The plate at the front of a walking robot's trunk carries two leg drives and the head. Twenty a year. Datum (y, z): middle plane, height of the roll axes; depth from the leg side.

- Drives at y = ±60: mounting face at depth 5, 82 mm neck, eight M4 threads at radius 37 from 22.5°, 56 mm hub. A 4 mm stop pin on the hub reaches radius 31.4 and swings ±40° about the inward direction.
- Four rails end here at (±67, ±52), with M4 threads.
- Neck beam: M4 threads at (±5.5, 51), underside at z = 44.
- Hatch under z = −80: M4 screws from below at y = ±45. Deck above z = 57.
- Grommets for 16 mm holes in 2.5 mm sheet: (±10, −27), (0, 30).
- Covers close round corner centres (±82, −73), (±105, −40), (±105, 28.5), (±73, 50) at radius 7.5.

Each drive brings 36 N m of twist and 16 N m of tilt.

Both legs are only as true as their seats, so one flat plate carries the two, milled from 8 mm 6061.

The outline follows the covers 0.5 mm inside them and ends at the deck and the hatch. Each drive's neck sinks 3 mm into the back, which leaves a 5 mm seat as asked. Its eight screws are countersunk from the leg side. The 57 mm hole has a notch toward the middle, where the stop pin runs and meets flat ends 1.5° beyond its 40°.

The middle carries little, so I pocket it to 2.5 mm between the seats. That is also the sheet thickness the three grommets need. The pocket stops at z = 44, which keeps the full 8 mm behind the neck beam.

It is only 64 mm wide, so the bottom edge stays solid at ±45, where the hatch screws need M4 threads 12 mm deep. The rail screws are countersunk from the front.

CAD program (build123d, mm):

```python
"""Front bulkhead."""

import math
from build123d import *

HIP_PITCH = 335
CORNER_Y = 60
ROLL_RANGE = (-40, 40)
CLEAR = {3: 3.4, 4: 4.5}
SINK = {3: 6.72, 4: 8.96}  # ISO 10642 heads
LEAD_IN = 0.4
CUTTER_R = 3.2  # inside corners of milled pockets
NECK_D = 82
MOUNT_R, MOUNT_ANGLES = 37, [22.5 + 45 * k for k in range(8)]
PASS_D = 57
STOP_PIN = (4, 10)
STOP_MARGIN = 1.5
SLOT_R, SLOT_CORNER = 32.2, 1.2
ROLL_FACE = -63
SEAT_R = 44
SEAT_T, BULKHEAD_T, BULKHEAD_WEB = 5, 8, 2.5
MIDDLE_X = ROLL_FACE + SEAT_T
END_X = HIP_PITCH + MIDDLE_X
BAY_X = 57
CORNER_R = 10
FRONT_SECTION = [(82, -73), (105, -40), (105, 28.5), (73, 50)]
FRAME_Z = 57
HATCH_Z = -80
DECK_T = 3
RAIL_H = 10
RAIL_Y = 67
RAIL_Z = FRAME_Z - RAIL_H / 2
CROSS_X = (MIDDLE_X - BULKHEAD_T / 2, BAY_X + BULKHEAD_T / 2)
HATCH_SCREWS = [(x, y) for x in (CROSS_X[1], END_X - BULKHEAD_T / 2) for y in (-45, 45)]
EDGE_TAP = 12
GROMMET_AT, GROMMET_HOLE, HEAD_GROMMET_Z, HEAD_GROMMET_HOLE = (-50, -27), 16, 30, 16  # the first from a roll axis; a leg's plug passes its hole
NECK_SCREW = (5.5, 51)


def polar(radius, angle):
    return radius * math.cos(math.radians(angle)), radius * math.sin(math.radians(angle))


def ring_of(radius, angles):
    return [polar(radius, angle) for angle in angles]


def corners(length, width):
    return [(i * length / 2, j * width / 2) for i in (-1, 1) for j in (-1, 1)]


def level(z):
    return Plane.XY.offset(z)


def facing(origin, way):
    """A place whose z axis points along way."""
    return Location(Plane(origin, z_dir=way))


def belt(wheels):
    """The face inside a belt laid anticlockwise round wheels (x, y, radius); a negative radius bears on it from outside."""
    spans = []
    for (x0, y0, r0), (x1, y1, r1) in zip(wheels, wheels[1:] + wheels[:1]):
        normal = math.degrees(math.atan2(y1 - y0, x1 - x0) - math.acos(round((r0 - r1) / math.hypot(x1 - x0, y1 - y0), 12)))
        spans.append((Vector(x0, y0) + Vector(polar(r0, normal)), Vector(x1, y1) + Vector(polar(r1, normal)), Vector(polar(1, normal + 90))))
    edges = []
    for (start, end, heading), (onward, _, _) in zip(spans, spans[1:] + spans[:1]):
        if (end - start).length > 1e-6:
            edges.append(Edge.make_line(start, end))
        if (onward - end).length > 1e-6:
            edges.append(Edge.make_tangent_arc(end, heading, onward))
    return Face(Wire(edges))


def polygon(points):
    face = Face(Wire.make_polygon(points))
    return face if face.normal_at().Z > 0 else Face(Wire.make_polygon(points[::-1]))


def chamfered(profile):
    """Corners (diameter, z) of a turned section; a third number breaks that corner."""
    points = [Vector(corner[0] / 2, corner[1]) for corner in profile]
    out = []
    for k, corner in enumerate(profile):
        beside = (points[k - 1], points[(k + 1) % len(points)])
        out += [points[k] + (other - points[k]).normalized() * corner[2] for other in beside] if corner[2:] else [points[k]]
    return [(2 * point.X, point.Y) for point in out]


def turned(profile, arc=360):
    """The solid of a turned section about z."""
    section = Plane.XZ * polygon([(d / 2, z) for d, z in chamfered(profile)])
    return Solid.revolve(section, arc, Axis.Z)


def led_in_hole(d, depth):
    """A bore with a chamfered mouth, at each of the current locations."""
    add(turned([(0, 0), (d + 2 * LEAD_IN, 0), (d, -LEAD_IN), (d, -depth), (0, -depth)]), mode=Mode.SUBTRACT)


def sharp_corners(sketch):
    """The corners of a pocket that a cutter has to round."""
    found = []
    for face in sketch.faces():
        for vertex in face.vertices():
            around = [Vector(vertex) + Vector(polar(0.05, angle)) for angle in range(7, 360, 15)]
            if sum(face.is_inside(point) for point in around) < 11:
                found.append(vertex)
    return found


def stop_slot(start, end):
    """The notch beside a hub's hole, in which its stop pin runs between these angles; the pin's flank meets its flat ends."""
    corner_r = SLOT_R - SLOT_CORNER
    beyond = STOP_MARGIN + math.degrees(math.asin((STOP_PIN[0] / 2 - SLOT_CORNER) / corner_r))
    return belt([(0, 0, STOP_PIN[0] / 2), (*polar(corner_r, start - beyond), SLOT_CORNER), (0, 0, SLOT_R), (*polar(corner_r, end + beyond), SLOT_CORNER)])


def section(side, inset=0):
    """The trunk's cross-section in (y, z)."""
    return belt([(y, z, CORNER_R - inset) for y, z in side + [(-y, z) for y, z in side[::-1]]])


def both_sides(y, z):
    return [(y, z), (-y, z)]


RAIL_SPOTS = corners(2 * RAIL_Y, 2 * RAIL_Z)
HATCH_TAPS = [(y, HATCH_Z, -1) for _, y in HATCH_SCREWS[:2]]
NECK_SCREWS = both_sides(*NECK_SCREW)


def bulkhead(outline, axis_y, pockets):
    """A plate with two seats for roll drives; z = 0 is the face toward the hips."""
    axes = both_sides(axis_y, 0)
    with BuildPart() as plate:
        extrude(outline, BULKHEAD_T)
        with BuildSketch(level(BULKHEAD_WEB)) as pocket:
            add(pockets)
            with Locations(axes):
                Circle(SEAT_R, mode=Mode.SUBTRACT)
            if sharp := sharp_corners(pocket.sketch_local):
                fillet(sharp, CUTTER_R)
        extrude(amount=BULKHEAD_T, mode=Mode.SUBTRACT)
        with Locations(level(BULKHEAD_T)), Locations(axes):
            Hole(PASS_D / 2)
            led_in_hole(NECK_D, BULKHEAD_T - SEAT_T)
        slot = stop_slot(*ROLL_RANGE)
        with BuildSketch(), Locations([Rot(0, 0, angle) * Pos(-axis_y, 0) for angle in (0, 180)]):
            add(slot)
        extrude(amount=SEAT_T, mode=Mode.SUBTRACT)
        with Locations(axes), Locations([facing((x, y, 0), (0, 0, -1)) for x, y in ring_of(MOUNT_R, MOUNT_ANGLES)]):
            CounterSinkHole(CLEAR[4] / 2, SINK[4] / 2, None, 90)
        with Locations(both_sides(axis_y + GROMMET_AT[0], GROMMET_AT[1])):
            Hole(GROMMET_HOLE / 2)
    return plate.part


def end_bulkhead(side, pocket):
    with BuildPart() as plate:
        add(bulkhead(section(side, DECK_T), CORNER_Y, polygon(pocket + [(-y, z) for y, z in pocket[::-1]])))
        with Locations([facing((y, z, 0), (0, 0, -1)) for y, z in RAIL_SPOTS]):
            CounterSinkHole(CLEAR[4] / 2, SINK[4] / 2, None, 90)
    return plate.part


def on_edge(taps):
    return [facing((y, z, BULKHEAD_T / 2), (0, way, 0)) for y, z, way in taps]


with BuildPart() as plate:
    add(end_bulkhead(FRONT_SECTION, [(32, -74), (32, 44)]))
    with Locations(NECK_SCREWS):
        Hole(CLEAR[4] / 2)
    with Locations((0, HEAD_GROMMET_Z)):
        Hole(HEAD_GROMMET_HOLE / 2)
    with Locations(on_edge(HATCH_TAPS)):
        Hole(4 / 2, EDGE_TAP)

result = plate.part
```
